- The upright pin on which the front caster of a floor robot swivels. A firm pull by hand must free it, so that hair can be cleared.
- Heights run upward from the underside of the caster fork's roof.
- Fork: 4.15 mm hole from 0 to 8.9. It hangs on the pin when the robot is lifted.
- Chassis: bore from 9.0, where it is 4.33 mm wide, to 22.4, where it is 4.05. Above it four sprung plastic fingers close to 3.3 mm, from 22.4 to 24.0; over their top 0.5 they flare to 4.0.
- Room: 8 mm across and 1.8 deep under the roof, above the roller; free up to 29 over the fingers.
- Load: up to 37 N sideways at the roller's axle, 14 below the datum, when the drive wheels push the caster against a sill.
- Damp floors; 200,000 a year.

The side load bends the pin hardest where it enters the chassis: 37 N × 23 mm over the 6.3 mm³ of a 4 mm pin is 135 MPa. A plain nylon pin would fail there; steel carries it. At 200,000 a year the pin is headed from C10C wire in two blows, and zinc plated against damp.

The 4 mm shank runs free in the fork's 4.15 hole. A head 7 mm across and 1.4 thick holds the fork up and still clears the roller below.

Near the top a rolled neck, 3.2 mm across and 1.8 long, takes the fingers' 1.6 mm lips with 0.2 to spare. They hold the pin without a clip or screw. As drawn, though, a pull may not free it: the square shoulder above the neck is 4 mm across, just as wide as the mouth of the fingers' flare, so it can sit on their flat tops instead of spreading them. Its edge needs a 0.2 mm bevel at 45°, rolled with the neck: the shoulder then starts at 3.6 mm, enters the flare and wedges the fingers apart. The pin can then hang 0.2 lower, with its head reaching 1.75 below the roof, within the 1.8 there. The tip tapers from 4 to 2.8 mm over its last 1.2 mm, so it opens the fingers as it is pushed home. Overall the shank is 26.5 long.

The model, in CadQuery:

```python
"""Caster stem. z = 0 is the top of its head, 0.1 below the underside of the fork's roof.

CASTER_SNAP_Z (the fingers' top) and FORK_ROOF_Z are heights above the floor.
"""

import cadquery as cq

CASTER_SNAP_Z = 51
FORK_ROOF_Z = 27
STEM_D = 4
STEM_NECK_D = 3.2
STEM_NECK_L = 1.8

STEM_HEAD_D, STEM_HEAD_H, STEM_Z, STEM_L = 7, 1.4, FORK_ROOF_Z - 0.1, 26.5
STEM_NECK = CASTER_SNAP_Z + 0.05 - STEM_NECK_L - STEM_Z

r = STEM_D / 2
stem = (
    cq.Workplane("XZ")
    .polyline([
        (0, -STEM_HEAD_H),
        (STEM_HEAD_D / 2, -STEM_HEAD_H),
        (STEM_HEAD_D / 2, 0),
        (r, 0),
        (r, STEM_L - 1.2),
        (r - 0.6, STEM_L),
        (0, STEM_L),
    ])
    .close()
    .revolve(360, (0, 0), (0, 1))
)
neck = (
    cq.Workplane("XY", origin=(0, 0, STEM_NECK))
    .circle((STEM_D + 1) / 2)
    .circle(STEM_NECK_D / 2)
    .extrude(STEM_NECK_L)
)

result = stem.cut(neck)
```
